Two coil springs sit on the hinge rod of a centrifuge's lid, one towards each side. Each has a straight inner leg that passes through a hole in the lid. A part is needed between the springs, so that they cannot creep towards the middle and pull their legs out of line.

- The rod is 8 mm in diameter.
- The facing ends of the coils are 62.5 mm apart when the springs are in place.
- The coils are 9.5 mm inside and 15.5 mm outside. Each has 25 turns of 3 mm wire, which lie 0.05 mm apart with the lid open. Shutting the lid winds them up.
- The lid leaves a radius of 11 mm free around the rod's axis.
- The part carries only light end pressure, and must not clamp the springs as they wind and unwind through 90 degrees.
- It lies in damp indoor air.
- One per machine, 4,000 machines a year.

A plain length of tube on the rod is enough here, since it only has to keep two coils apart. I saw it from PVC tube, which needs no tooling, does not corrode in damp air and rubs quietly against the steel springs.

It is 62 mm long in a 62.5 mm gap. The springs can therefore drift by no more than 0.5 mm in all. That gap alone would not keep them from being clamped: as the lid shuts, each coil gains a quarter turn of 3 mm wire, which takes up 0.75 mm of length. The play between its 25 turns is 25 x 0.05 = 1.25 mm, however, so each coil has room for this within its own length.

The bore is 8.4 mm, which slides easily over the 8 mm rod. The outside is 12 mm. That is 2.5 mm more than the inside of the coils, so the end turns butt against the tube and cannot ride over it. It is also well within the 11 mm radius that the lid leaves free. The resulting wall of 1.8 mm is ample for the light end pressure.

The part in FreeCAD (millimetres):

```python
"""Spring spacer."""

import FreeCAD as App
import Part
from FreeCAD import Vector

SPRING_SPACER = 12, 8.4, 62


def make_ring(outer, bore, length):
    ring = Part.makeCylinder(outer / 2, length)
    if bore:
        ring = ring.cut(Part.makeCylinder(bore / 2, length))
    return ring


result = make_ring(*SPRING_SPACER)
Part.show(result)
```
